Design the shaft that turns a switch inside an oil tank from a knob outside.

- Datum z = 0: the top of the tank's cover, up positive.
- Bearing: a plastic neck, bore 16, from z = -22 to 18. Oil below must not pass; O-rings with a 2 mm cord are stocked.
- The plate on the neck ends at z = 22. A DIN 6799 size 12 clip on it keeps the shaft from dropping.
- The rotor's socket is 16 across, with its floor at z = -50 and a 4 mm cross pin at z = -38, which the shaft must hold tight. The pin lies parallel to two sides of the knob's square, so that the knob points the right way.
- The knob rests at z = 26. Its drive is a 10 mm square, 9 high, and it lifts 5 without losing drive. A retainer sits on the shaft's end at z = 40, held by an M5 x 25 screw through 14.
- Hand torque up to 5 N m, ±30°.
- Damp air above, oil below; 500 a year.

One end lives in oil and the other in damp air, and the seals run on clean grooves between them, so the shaft is 304 stainless. It is turned on a centre, 90 long.

The journal is 15.92 in the 16 bore. Two O-ring grooves at z = -10 and 2, both inside the neck, are 12.8 across. They leave 1.6 for a 2 mm cord, a squeeze of 20%, and the second ring backs up the first.

A groove at z = 22 takes the clip. The round part ends at z = 26 as a shoulder for the knob. Above it a milled 9.9 square is 14 long: the knob's 9 plus its lift of 5. The M5 thread is 13 deep, for 11 of screw.

The cross hole is reamed to 3.98, so the 4 mm pin is a press fit. The weakest section in torsion is the drilled square, at about 26 MPa under 5 N m.

CAD program (CadQuery, mm):

```python
"""Tap spindle. Two O-ring grooves, a groove for the clip, and a square for the handle."""

import cadquery as cq

PITCH = {5: 0.8, 6: 1, 8: 1.25, 10: 1.5, 12: 1.75, 16: 2, 20: 2.5}  # ISO 261, coarse
SCREWS = {"Index screw": (3, 12), "Handle screw": (5, 25)}  # set with thread locker
EDGE = 0.5
LEAD_IN = 1
O_RING_GROOVE_W, O_RING_GROOVE_H = 2.8, 1.6  # for a cord of 2
SLIDE_PLAY = 0.1
TAP_NECK_H = 18
SPINDLE_D, SPINDLE_PLAY, SPINDLE_SQUARE = 16, 0.08, 10
SPINDLE_END, SPINDLE_TOP, SPINDLE_RINGS = -50, 40, (-10, 2)
SPINDLE_TAPPED, SPINDLE_DRILLED = 13, 16
CLIP_GROOVE_D, CLIP_GROOVE_W = 12, 1.35  # DIN 6799
CROSS_PIN_D = 4
CROSS_PIN_Z = -38
PIN_PRESS = 0.02  # the pins' holes are reamed this much under
INDEX_T = 4
HANDLE_Z = 26


def o_ring_groove(bore, r, z, width=O_RING_GROOVE_W, depth=O_RING_GROOVE_H):
    """Half section of a groove in a shaft of radius r, which seals in this bore."""
    floor, w = bore / 2 - depth, width / 2
    return [(r, z - w), (floor, z - w), (floor, z + w), (r, z + w)]


r, clip, screw = (SPINDLE_D - SPINDLE_PLAY) / 2, TAP_NECK_H + INDEX_T, SCREWS["Handle screw"][0]

section = [(0, SPINDLE_END), (r - LEAD_IN, SPINDLE_END), (r, SPINDLE_END + LEAD_IN)]
for z in SPINDLE_RINGS:
    section += o_ring_groove(SPINDLE_D, r, z)
section += [(r, clip), (CLIP_GROOVE_D / 2, clip), (CLIP_GROOVE_D / 2, clip + CLIP_GROOVE_W), (r, clip + CLIP_GROOVE_W)]
section += [(r, HANDLE_Z - LEAD_IN), (r - EDGE, HANDLE_Z), (0, HANDLE_Z)]

square = (
    cq.Workplane("XY", origin=(0, 0, HANDLE_Z))
    .rect(SPINDLE_SQUARE - SLIDE_PLAY, SPINDLE_SQUARE - SLIDE_PLAY)
    .extrude(SPINDLE_TOP - HANDLE_Z)
    .edges("|Z")
    .fillet(LEAD_IN)
)
cross_pin = (
    cq.Workplane("XZ", origin=(0, 0, CROSS_PIN_Z))
    .circle((CROSS_PIN_D - PIN_PRESS) / 2)
    .extrude(SPINDLE_D, both=True)
)

result = (
    cq.Workplane("XZ")
    .polyline(section)
    .close()
    .revolve(360, (0, 0), (0, 1))
    .union(square)
    .faces(">Z")
    .workplane(origin=(0, 0, SPINDLE_TOP))
    .hole(screw, SPINDLE_TAPPED)
    .faces(">Z")
    .workplane(origin=(0, 0, SPINDLE_TOP))
    .hole(screw - PITCH[screw], SPINDLE_DRILLED)
    .cut(cross_pin)
)
```
